The moving stage of a lift mast runs on guide rollers, and this part is the fixed journal for one of them. It sits in a 25 mm hole through the moving rail's web, which is 12 thick. Behind the web another carriage slides past, so nothing may stand out there. In front, the fixed upright's web lies 19 mm from the rail's face.

The journal takes a ball bearing of 35 x 62 x 14, whose inner ring must be held off the rail. The roller loads it with 5.4 kN across its axis. A bronze plug, M20 x 1.5 and 10 long, screws into the free end and rubs on the upright's web. It is adjusted from behind the rail with a 6 mm hexagon key. Yearly need: 600.

Everything here is round about one axis, so it is turned, and I choose S355 because it will be welded to the rail. The spigot is 24.9 across and exactly 12 long. Its rear edge has a 3 mm chamfer, which gives the weld a groove, and the weld is ground flush.

A shoulder of 45, only 1.5 thick, locates the part on the rail and holds the bearing's inner ring off it. The seat is 35.02 across for a light press fit and 15.5 long. That ends the journal 2 mm short of the upright's web, and the plug bridges the rest.

The free end is tapped 11 deep. A 7.5 mm hole runs on through to the back, which passes the 6 mm key. The load acts 8.5 mm from the rail's face: 5,400 × 8.5 = 46 N m, about 31 MPa in the drilled spigot.

The model, in FreeCAD:

```python
"""Mast stub."""

import FreeCAD as App
import Part
from FreeCAD import Vector

SEAT_PRESS = 0.02
MAST_HALF = 230
OUTER_WALL = 8
INNER_WALL = 12
INNER_HALF = 203
MAST_ROLLER_W = 15.5
ROLLER_OFF = 2
STUB_SEAT, STUB_SPIGOT, STUB_SHOULDER, STUB_WELD = 35, 25, 45, 3
PLUG_D = 20
PLUG_PITCH = 1.5
PLUG_TAP = 11
PLUG_DRILL = 13.5
KEY_WAY = 7.5


def disc(d, z0, z1):
    return Part.makeCylinder(d / 2, z1 - z0, Vector(0, 0, z0))


def turned(profile):
    """Revolves (radius, z) points about the z axis."""
    points = [Vector(r, 0, z) for r, z in profile]
    section = Part.Face(Part.makePolygon(points + points[:1]))
    return section.revolve(Vector(0, 0, 0), Vector(0, 0, 1), 360)


MAST_STUB = (INNER_WALL, MAST_HALF - OUTER_WALL - ROLLER_OFF - MAST_ROLLER_W - INNER_HALF, MAST_ROLLER_W)  # spigot, shoulder, seat


def stub_profile(spigot, shoulder, seat):
    a, b, c, top = STUB_SPIGOT / 2 - 0.05, STUB_SHOULDER / 2, (STUB_SEAT + SEAT_PRESS) / 2, shoulder + seat
    return [(0, -spigot), (a - STUB_WELD, -spigot), (a, STUB_WELD - spigot), (a, 0), (b, 0), (b, shoulder), (c, shoulder), (c, top - 1), (c - 1, top), (0, top)]


def stub(spigot, shoulder, seat):
    """Its end is tapped for the thrust plug, which a key reaches from behind."""
    top = shoulder + seat
    body = turned(stub_profile(spigot, shoulder, seat))
    body = body.cut(disc(PLUG_D, top - PLUG_TAP, top))
    body = body.cut(disc(PLUG_D - PLUG_PITCH, top - PLUG_DRILL, top))
    body = body.cut(disc(KEY_WAY, -spigot, top))
    return body.removeSplitter()


result = stub(*MAST_STUB)
Part.show(result)
```
